This lid closes the rear electronics tub of a spraying drone. Sizes are in mm: x from the middle plane, y rearward from the craft's midpoint, z up from the tub's rim.

- Rim corners, mirrored in x: (123, 84), (123, 120), (150, 137), (113, 214), (62, 249), (52, 274). A soft 2 mm gasket lies on it, to be squeezed to 1.2.
- M3 threads in the tub at (±89, 112) and (±47.5, 267.5), and in two metal arm sockets, flush with the rim, at (±153, 173) and (±143, 194). The sockets' pivot bolts have heads 10.5 across, which stand 1.1 above the rim at (±160.5, 161.4).
- A battery, 165 x 90, centred at y = 136, lifts out upward. The tank's back stands at y = 82.5.
- A power socket, 36 x 17, centred at (0, 204), rises to z = 30 and must be reached from above.
- Leads loop up to z = 22 inside.
- Sun, crop chemicals, hosing to IP65, careless hands.
- 3,000 a year.

The battery must pass and the tank stands close in front, so the cover is a horseshoe, open forward, with a gap 171 mm wide at its foot. It is moulded in ASA, which stands sunlight without paint; walls are 2 mm.

The main roof lies 28 mm above the rim, clear of the leads. A 40 x 21 mm window lets the power socket through, with room for a seal round it.

Under each of the eight screws a 1.2 mm foot meets the tub or socket. The feet set the gasket's squeeze, but only if the screws are driven gently. On the tub each foot is a ring of just 9.4 mm²: at 0.5 N m an M3 screw pulls some 830 N, which is 89 MPa, and ASA yields at about 45. Careless hands will crush it, so the part as drawn misses that need. Each of the eight holes must get a pressed-in brass sleeve, 4.5 mm across, 3.2 in bore and 3.7 long, that runs from the screw's head through the 2.5 mm floor and stands out 1.2 mm below in place of the foot. Its 7.9 mm² then bear 830 N at 106 MPa, and half-hard brass yields at some 300. Until the sleeves are in, drive all eight with a torque driver, to 0.15 N m above the torque at which they run in; that gives 250 N, or 27 MPa. Flat ears, 2.5 mm thick, reach out over the arm sockets. They clear the pivot bolts' heads by only 0.1 mm. A warped ear may touch one, and its screws would then bend it over the head; the gasket ends at the tub's rim and cannot help. So each ear must get a recess in its underside, 13 mm across and 0.8 deep, centred over the head. That leaves 1.7 mm of ear and 0.9 mm of air.

At the shoulders and tail the outside overhangs the rim. There a 1.6 mm lip inside comes down on the gasket, and pockets behind it keep the wall thin for moulding.

The model, in FreeCAD:

```python
"""Rear cover. Here z is measured from the ground; the tub's rim lies at z = 483."""

import math
import FreeCAD as App
import Part
from FreeCAD import Vector

DRAFT = 1.0
FINE_DRAFT = 0.6
ROOT_X, REAR_Y = 175, 196
REAR_Z = 457
REAR_SWEEP = 25.5
SOCKET_LENGTH, SOCKET_BASE, SOCKET_FACE, SOCKET_HALF = 48, 42, 28, 26
POST_S = -30
POST_SCREW_T = 11.5
REAR_FRONT = 84
REAR_X = 123
REAR_RIM_Z = REAR_Z + SOCKET_HALF
TAIL_ROOT = (62, 249)
TAIL_CORNER = (52, 274)
BAY = (168, 93)
BAY_Y = 136
GASKET_GAP = 1.2
COVER_WALL = 2
COVER_STOP = 5.2
COVER_TOP = 511
LIP_INSET, LIP_THICK, LIP_CORNER, TAIL_POCKET, SHOULDER_POCKET = 2.5, 1.6, 10, 88, 48  # the rear cover's sealing lip
REAR_COVER_SCREWS = [(89, 112), (47.5, 267.5)]
INLET_Y = 204
INLET = (36, 17)  # QS8-S
X, Y, Z = Vector(1, 0, 0), Vector(0, 1, 0), Vector(0, 0, 1)
SIDES = (1, -1)


def sin(degrees):
    return math.sin(math.radians(degrees))


def cos(degrees):
    return math.cos(math.radians(degrees))


def tan(degrees):
    return math.tan(math.radians(degrees))


def both_sides(points):
    return [(side * p[0], *p[1:]) for side in SIDES for p in points]


def whole(half):
    """An outline from its half at +x."""
    return half + [(-p[0], *p[1:]) for p in reversed(half) if p[0]]


HINGE = App.Placement(Vector(ROOT_X, REAR_Y, REAR_Z), App.Rotation(Z, REAR_SWEEP) * App.Rotation(X, 180))
COVER_Z = REAR_RIM_Z + GASKET_GAP


def spot(s, t):
    """A plan point in the frame of the rear left hinge."""
    p = HINGE.multVec(Vector(s, t, 0))
    return p.x, p.y


def rod(at, along, d, length, draft=0):
    if draft:
        return Part.makeCone(d / 2, d / 2 - length * tan(draft), length, Vector(*at), along)
    return Part.makeCylinder(d / 2, length, Vector(*at), along)


def corner_ways(corners):
    """Each corner's point, the ways in and out, and the angle between them."""
    points = [Vector(c[0], c[1], 0) for c in corners]
    ways = [(q - p).normalize() for p, q in zip(points, points[1:] + points[:1])]
    return [(p, a, b, math.atan2(a.cross(b).z, a.dot(b))) for p, a, b in zip(points, ways[-1:] + ways, ways)]


def shrunk(corners, inset):
    """An outline's (x, y, radius) corners, moved inward."""
    found, moved = corner_ways(corners), []
    hand = math.copysign(1, sum(turn for *_, turn in found))
    for corner, (p, a, b, turn) in zip(corners, found):
        p = p + Z.cross(a + b).normalize() * (hand * inset / math.cos(turn / 2))
        moved.append((p.x, p.y, corner[2] - inset * hand * math.copysign(1, turn) if len(corner) > 2 and corner[2] else 0))
    return moved


def contour(corners, z, inset=0):
    """A closed wire at height z through (x, y) or (x, y, radius) corners, moved inward by inset."""
    corners, bends = shrunk(corners, inset), []
    for (_, _, r), (p, a, b, turn) in zip(corners, corner_ways(corners)):
        run = r * abs(math.tan(turn / 2))
        bends.append((p - a * run, p + (b - a).normalize() * (r / math.cos(turn / 2) - r), p + b * run) if r else (p,))
    edges = []
    for bend, following in zip(bends, bends[1:] + bends[:1]):
        if len(bend) > 1:
            edges.append(Part.Arc(*bend).toShape())
        if (bend[-1] - following[0]).Length > 1e-6:
            edges.append(Part.LineSegment(bend[-1], following[0]).toShape())
    wire = Part.Wire(edges)
    wire.translate(Z * z)
    return wire


def pad(corners, z, height, draft=0, inset=0):
    """Extrudes an outline upward from z; with draft it narrows on the way."""
    if draft:
        return Part.makeLoft([contour(corners, z + h, inset + h * tan(draft)) for h in (0, height)], True, True)
    return Part.Face(contour(corners, z, inset)).extrude(Z * height)


def rect(x0, y0, x1, y1, r=0):
    return [(x0, y0, r), (x1, y0, r), (x1, y1, r), (x0, y1, r)]


def oblong(length, width, r=0, x=0, y=0):
    return rect(x - length / 2, y - width / 2, x + length / 2, y + width / 2, r)


def flank(p, q, z, lean):
    """A facet through the plan line p to q at height z, with the solid on its left; it leans outward as it rises."""
    out = Vector(q[1] - p[1], p[0] - q[0], 0).normalize()
    return Vector(p[0], p[1], z), out * cos(lean) - Z * sin(lean)


def facet(a, b, c):
    """A facet through three corners, anticlockwise from outside."""
    a, b, c = Vector(*a), Vector(*b), Vector(*c)
    return a, (b - a).cross(c - a).normalize()


def paired(facets):
    return facets + [(Vector(-p.x, p.y, p.z), Vector(-n.x, n.y, n.z)) for p, n in facets if abs(n.x) > 1e-6]


def faceted(facets, inset=0, radius=0):
    """The block that the facets bound, each moved inward by inset; radius rounds its edges."""
    block = Part.makeBox(800, 1000, 1600, Vector(-400, -500, -800))
    for point, normal in facets:
        outside = Part.makeBox(4000, 4000, 2000, Vector(-2000, -2000, 0))
        place = App.Placement(point - normal * (inset + radius), App.Rotation(Z, normal))
        block = block.cut(outside.transformed(place.toMatrix()))
    block = block.Solids[0]
    if radius:
        block = block.makeOffsetShape(radius, 1e-4, join=0)
    return block


def seat_point(t):
    """A plan point on the seat of the rear left arm's hinge socket."""
    return spot(-SOCKET_LENGTH, t)


EAR_SCREWS = both_sides([spot(POST_S, t) for t in (POST_SCREW_T, -POST_SCREW_T)])
REAR_RIM = [(REAR_X, REAR_FRONT), (REAR_X, 120), seat_point(SOCKET_BASE + 1), seat_point(-SOCKET_BASE - 1), TAIL_ROOT, TAIL_CORNER]


def round_inlet(margin):
    return oblong(INLET[0] + 2 * margin, INLET[1] + 2 * margin, 3 + margin / 2, y=INLET_Y)


def rear_cover_form(inset):
    z, base = COVER_Z, (Z * (COVER_Z - 2 * inset), Z * -1)
    front = faceted(paired([flank((0, REAR_FRONT), (1, REAR_FRONT), z, -2), flank((REAR_X, 0), (REAR_X, 1), z, -24), flank((REAR_X, 213), (TAIL_ROOT[0], 250), z, -24),
                            flank((1, 252), (0, 252), z, -24), facet((113, 0, 505), (113, 9, 505), (100, 0, COVER_TOP)), (Z * COVER_TOP, Z), base]), inset, inset / 2)
    tail = faceted(paired([flank((0, 216), (1, 216), z + 26, -35), flank((64, 216), (62, 250), z, -14), flank((63, 250), (53, 276), z, -14), flank((53, 276), (0, 285), z, -22),
                           facet((0, 220, 523), (50, 220, 521), (0, 270, 520)), (Y * 205, Y * -1), base]), inset, inset / 2)
    bay = pad(oblong(BAY[0] + 3, BAY[1] + 43, 4, y=BAY_Y - 20), z - 5, 50, -2, inset=-inset)
    return front.fuse(tail).removeSplitter().cut(bay)


def rear_lip():
    """Where the cover overhangs the tub, at its shoulders and its tail, a lip comes down on the gasket; pockets core it from behind."""
    *_, seat, shoulder, root, corner = (Vector(p[0], p[1], 0) for p in REAR_RIM)

    def toward(a, b, length):
        p = a + (b - a).normalize() * length
        return p.x, p.y

    base, outside = COVER_Z - 2 * COVER_WALL, LIP_INSET - LIP_THICK
    pockets = pad(oblong(TAIL_POCKET, 40, y=corner.y), base, 50, DRAFT)
    for x, y in both_sides([toward(shoulder, root, SHOULDER_POCKET / 4)]):
        pockets = pockets.fuse(rod((x, y, base), Z, SHOULDER_POCKET, 50, DRAFT))
    pockets = pockets.removeSplitter().cut(pad(whole(REAR_RIM), base, 50, -FINE_DRAFT, inset=outside))

    lip = pad(rect(-REAR_X, seat.y, REAR_X, corner.y + 20), base, 50)
    rim = REAR_RIM[:-1] + [toward(corner, root, LIP_CORNER), toward(corner, corner - X, LIP_CORNER)]
    lip = lip.cut(pad(whole(rim), base, 50, FINE_DRAFT, inset=LIP_INSET))
    return lip.cut(pockets).removeSplitter()


def make_rear_cover():
    ear = [(REAR_X - 12, 112), (REAR_X, 118)] + [(*spot(s, t), r) for s, t, r in
                                                 ((-SOCKET_LENGTH, SOCKET_BASE + 2, 0), (-0.5, SOCKET_FACE + 1, 4), (-0.5, -SOCKET_FACE - 1, 4), (-SOCKET_LENGTH - 2, -SOCKET_BASE - 3, 0))]
    room = rear_cover_form(COVER_WALL).cut(rear_lip())
    for x, y in both_sides(REAR_COVER_SCREWS):
        room = room.cut(rod((x, y, COVER_Z - 5), Z, 10, 50, -DRAFT))
    room = room.removeSplitter()

    part = rear_cover_form(0)
    for side in SIDES:
        part = part.fuse(pad([(side * p[0], *p[1:]) for p in ear], COVER_Z, 2.5, 10))
    part = part.removeSplitter().cut(room)
    part = part.cut(pad(round_inlet(2), 500, 30, -3))
    for x, y in both_sides(REAR_COVER_SCREWS):
        part = part.cut(rod((x, y, COVER_Z + 2.5), Z, 6.4, 50, -DRAFT))
        part = part.fuse(rod((x, y, COVER_Z), Z * -1, COVER_STOP, GASKET_GAP, 5))
    for x, y in EAR_SCREWS:
        part = part.fuse(rod((x, y, COVER_Z), Z * -1, 8, GASKET_GAP, 5))
    for x, y in both_sides(REAR_COVER_SCREWS) + EAR_SCREWS:
        part = part.cut(rod((x, y, COVER_Z + 2.5), Z * -1, 3.6, 5))
    return part.removeSplitter()


result = make_rear_cover()
Part.show(result)
```
